This part closes the top of a welded vehicle chassis and carries the top cover. Positions are from the vehicle's centre, x forward and y to the side, in mm.

- Side walls, 3 thick, centred at y ±153.5, with 16 wide tabs at x −160, −72 and 72.
- Bulkheads, 3 thick, centred at x ±209.5, with the same tabs at y ±110.
- Upright strips, 4 thick, with 16 wide tabs at x ±275 and ±92, outer faces at y ±308.5. Those at ±92 are short and hang from this part alone.
- All are welded to it and must be held in place by it beforehand.
- Ten M4 screws for the cover: (0, ±296), (±215, ±296), (396, ±137), (−400, ±138).
- It stays inside covers that measure 847 by 617 inside, with a nose arc of 650 radius, a rear arc of 900 and corners of 80 outside.
- A finished lift unit, 382 by 280, is lowered through the middle.
- The equipment beside and beyond the lift must stay reachable from above.
- 300 a year.

Everything here lies in one plane, so the frame is a single plate, laser-cut from 4 mm S235. It ends 2 mm inside the covers, which keeps weld and plate tolerances off the painted sheets.

The lift unit sets the middle opening: 394 by 290 mm, which leaves 6 mm at each end and 5 mm at each side. Ribs 18 mm wide lie over the side walls and 24 mm wide over the bulkheads. The rim is 22.5 mm wide and takes the cover's screws. The rest is cut away for access.

Ten slots of 16.25 by 3.25 mm take the tabs of walls and bulkheads, and eight notches in the edge take the strips. With that play the walls and bulkheads plug together and stand square for welding. The strips need a grip as well: they lie against the covers, so their notches are only 2 mm deep and open outward, and with play alone the short strips at x ±92 would drop. A nib 0.25 mm high on each flank therefore narrows every notch from 16.25 to 15.75 mm, and the 16 mm tab is tapped in with a hammer, against the notch's floor. The squeeze is 0.25 mm; with the laser 0.1 mm out on both notch and tab it lies between 0.05 and 0.45 mm, which the two nibs can give. Even at 0.05 mm each nib is pressed flat over 1 mm², which at 235 MPa makes over 200 N. Friction of a tenth of that, 40 N for the two, holds the heaviest strip, 0.4 kg, ten times over until it is tacked. The M4 holes are drilled and tapped from a jig afterwards, so they match the cover despite weld shrinkage.

The part in FreeCAD (millimetres):

```python
"""Top frame."""

import math
import FreeCAD as App
import Part
from FreeCAD import Vector

LENGTH = 850
WIDTH = 620
NOSE, REAR = 1, -1
END_R, CORNER_R = {NOSE: 650, REAR: 900}, 80
SKIN = 1.5
SEAM_X = 275
SIDE_Y = WIDTH / 2 - SKIN
CORNER_Y = WIDTH / 2 - CORNER_R
END_X = {end: end * (LENGTH / 2 - r) for end, r in END_R.items()}  # the centres of the end arcs and of the corners
CORNER_X = {end: END_X[end] + end * math.sqrt((r - CORNER_R) ** 2 - CORNER_Y**2) for end, r in END_R.items()}
END_ANGLE = {end: math.asin(CORNER_Y / (r - CORNER_R)) for end, r in END_R.items()}
WALL_T = 3
FRAME_T = 4
EDGE = -SKIN - 2  # the frame's plates end 2 inside the covers
TAB_W = 16
TAB_PLAY = 0.25
NIB_D, NIB_H = 1, 0.25  # round nibs in the notches grip the strips' tabs until they are welded
WALL_TABS = (-160, -72, 72)
BULKHEAD_TABS = (-110, 110)
BAY_X, BAY_Y = 208, 152
LUG_X = 92
TOP_RIM, TOP_SCREW_IN = 26, 14
SIDES = (1, -1)  # left and right, or front and rear


def discs(d, t, points):
    return [Part.makeCylinder(d / 2, t, Vector(x, y, 0)) for x, y in points]


def blocks(w, h, t, points):
    return [Part.makeBox(w, h, t, Vector(x - w / 2, y - h / 2, 0)) for x, y in points]


def plan(out=0):
    """The body's outline, grown by out."""
    y = WIDTH / 2 + out
    corner_r = CORNER_R + out
    edges = []
    for s in SIDES:
        r = END_R[s] + out
        tx, ty = END_X[s] + s * r * math.cos(END_ANGLE[s]), s * r * math.sin(END_ANGLE[s])
        middle = (math.pi / 2 + END_ANGLE[s]) / 2
        mx = CORNER_X[s] + s * corner_r * math.cos(middle)
        my = s * (CORNER_Y + corner_r * math.sin(middle))
        edges += [
            Part.Arc(Vector(CORNER_X[s], -s * y, 0), Vector(mx, -my, 0), Vector(tx, -ty, 0)).toShape(),
            Part.Arc(Vector(tx, -ty, 0), Vector(END_X[s] + s * r, 0, 0), Vector(tx, ty, 0)).toShape(),
            Part.Arc(Vector(tx, ty, 0), Vector(mx, my, 0), Vector(CORNER_X[s], s * y, 0)).toShape(),
            Part.LineSegment(Vector(CORNER_X[s], s * y, 0), Vector(CORNER_X[-s], s * y, 0)).toShape(),
        ]
    return Part.Face(Part.Wire(edges))


def on_end(end, y, out=0):
    """The point on the end arc of the nose (end = 1) or the rear (-1) at y, moved by out square to the skin."""
    r = END_R[end]
    sine = y / r
    return END_X[end] + end * math.sqrt(1 - sine**2) * (r + out), sine * (r + out)


def top_screws():
    ends = [on_end(e, s * 140, -TOP_SCREW_IN) for e in SIDES for s in SIDES]
    return [(x, s * (WIDTH / 2 - TOP_SCREW_IN)) for x in (-215, 0, 215) for s in SIDES] + ends


WALL_Y = BAY_Y + WALL_T / 2
BULKHEAD_X = BAY_X + WALL_T / 2


def slots(plate, t, wall, points, along_x=True):
    """Cuts the slots for the tabs of a wall in a plate t thick."""
    size = (TAB_W + TAB_PLAY, wall + TAB_PLAY)
    return plate.cut(blocks(*(size if along_x else size[::-1]), t, points))


def notches(plate, t, spots):
    """Cuts the notches for the pillars' tabs at x = spots in both edges of a plate t thick."""
    return plate.cut(blocks(TAB_W + TAB_PLAY, 2 * FRAME_T, t, [(x, s * SIDE_Y) for x in spots for s in SIDES]))


def nibs(plate, t, spots):
    """Adds a nib to both flanks of each notch, midway between its floor and the plate's edge; the tab crushes them as it is tapped in."""
    x, y = (TAB_W + TAB_PLAY + NIB_D) / 2 - NIB_H, (SIDE_Y - FRAME_T + WIDTH / 2 + EDGE) / 2
    right = discs(NIB_D, t, [(spot + x, s * y) for spot in spots for s in SIDES])
    # the left flanks' nibs are turned half round, which keeps their seams inside the plate
    left = []
    for spot in spots:
        for nib in discs(NIB_D, t, [(spot + x, s * y) for s in SIDES]):
            left.append(nib.rotated(Vector(spot, 0, 0), Vector(0, 0, 1), 180))
    return plate.fuse(right + left).removeSplitter()


ribs = blocks(24, WIDTH, FRAME_T, [(s * (BAY_X + 1), 0) for s in SIDES])
ribs += blocks(2 * BAY_X, 18, FRAME_T, [(0, s * (BAY_Y + 2)) for s in SIDES])
openings = plan(-TOP_RIM).extrude(Vector(0, 0, FRAME_T)).cut(ribs)

frame = plan(EDGE).extrude(Vector(0, 0, FRAME_T))
frame = frame.cut(openings.Solids)
frame = frame.cut(discs(4, FRAME_T, top_screws()))
frame = slots(frame, FRAME_T, WALL_T, [(x, s * WALL_Y) for x in WALL_TABS for s in SIDES])
frame = slots(frame, FRAME_T, WALL_T, [(e * BULKHEAD_X, y) for e in SIDES for y in BULKHEAD_TABS], False)
strips = (-SEAM_X, -LUG_X, LUG_X, SEAM_X)
frame = notches(frame, FRAME_T, strips)
frame = nibs(frame, FRAME_T, strips)

result = frame
Part.show(result)
```
